- Half of the closed, bright skin of a 132 mm gimbal ball that holds a gamma detector.
- Distances from the ball's centre, along the line through its poles.
- Band: rebate of 124.6 mm bore, with a ledge 14.4 mm from centre that starts at 123 mm diameter. The shell stands on it.
- Pole cover: 50 mm disc with a flat back at 58.9 mm, and a central spigot of 9.6 mm.
- Two M2.5 screws, 16.5 mm either side of the pole, pull the shell toward the centre with about 30 N.
- Inside, a support 7 mm across at each screw ends at 57.6 mm before the screws draw it up.
- The detector looks out through the pole: no more than 1 mm of light metal there.
- Sun, dust, dry weather.
- 40 a year.

A thin round cup, 40 times a year, suits spinning: one former serves every shell and no press tool is needed. 5052-H32 takes forming better than 6061-T6. The wall is 0.8 mm, inside the detector's limit of 1 mm. Chrome gives the bright outside.

The outside follows a 64 mm radius. At the pole it ends in a flat, about 48 mm across inside, which gives the cover a level seat and hides under it. A 4 mm inner radius joins flat and dome.

The rim runs out in a short straight skirt, 124.1 across. That leaves 0.5 mm of play in the rebate for the scatter of spun parts, and the rim still rests on the ledge by 0.3 mm at the worst side. The skirt ends 14.4 from centre, so the pull at the pole goes straight into the ledge.

The pole has a 10 mm hole for the spigot and two of 2.7 for the screws.

The model, in build123d:

```python
"""Shell."""

import math
from build123d import *

CLEAR = {2: 2.2, 2.5: 2.7, 3: 3.2}
BAND_W = 33
REBATE_D, REBATE_DEEP = 124.6, 2.1  # each shell's rim stands on the ledge of a rebate
SHELL_R, SHELL_T, SHELL_POLE, SHELL_HOLE, SHELL_BLEND = 64, 0.8, 58.9, 10, 4
SHELL_PLAY = 0.5  # of the spun skirt in its rebate
STUD_PITCH = 5.5
TIE_R = 3 * STUD_PITCH  # screws of the pole pieces
DOWN = (Align.CENTER, Align.CENTER, Align.MAX)


def rise(r, x):
    """Height of a circle of radius r at x from its centre."""
    return math.sqrt(r * r - x * x)


def section(outside, inside):
    """The half section of a turned piece. Both lists rise along z as (diameter, z), or (diameter, z, radius) at the end of an arc."""
    with BuildSketch(Plane.XZ) as sketch:
        with BuildLine():
            for points in (outside, inside):
                for a, b in zip(points, points[1:]):
                    if len(b) == 3:
                        RadiusArc((a[0] / 2, a[1]), (b[0] / 2, b[1]), -b[2])
                    else:
                        Line((a[0] / 2, a[1]), (b[0] / 2, b[1]))
            for a, b in ((outside[0], inside[0]), (outside[-1], inside[-1])):
                if a != b:
                    Line((a[0] / 2, a[1]), (b[0] / 2, b[1]))
        make_face()
    return sketch.sketch


def hole(d, depth):
    """A plain hole into the face at each current location."""
    Cylinder(d / 2, depth, align=DOWN, mode=Mode.SUBTRACT)


SHELL_CENTRE = SHELL_POLE - SHELL_T  # the shell's z runs inward from the inside of its flat


def shell_curve(offset):
    """The shell from its centre hole to its rim, offset outward from its inside."""
    r, blend = SHELL_R - SHELL_T, SHELL_BLEND
    flat = rise(r - blend, SHELL_CENTRE - blend)
    grow = (r + offset) / (r - blend)
    skirt = (REBATE_D - SHELL_PLAY) / 2 - SHELL_T + offset
    return [(SHELL_HOLE, -offset), (2 * flat, -offset), (2 * flat * grow, SHELL_CENTRE - (SHELL_CENTRE - blend) * grow, blend + offset),
            (2 * skirt, SHELL_CENTRE - rise(r + offset, skirt), r + offset), (2 * skirt, SHELL_CENTRE - BAND_W / 2 + REBATE_DEEP)]


with BuildPart() as part:
    revolve(section(shell_curve(SHELL_T), shell_curve(0)), Axis.Z)
    with Locations((-TIE_R, 0), (TIE_R, 0)):
        hole(CLEAR[2.5], SHELL_T)

result = part.part
```
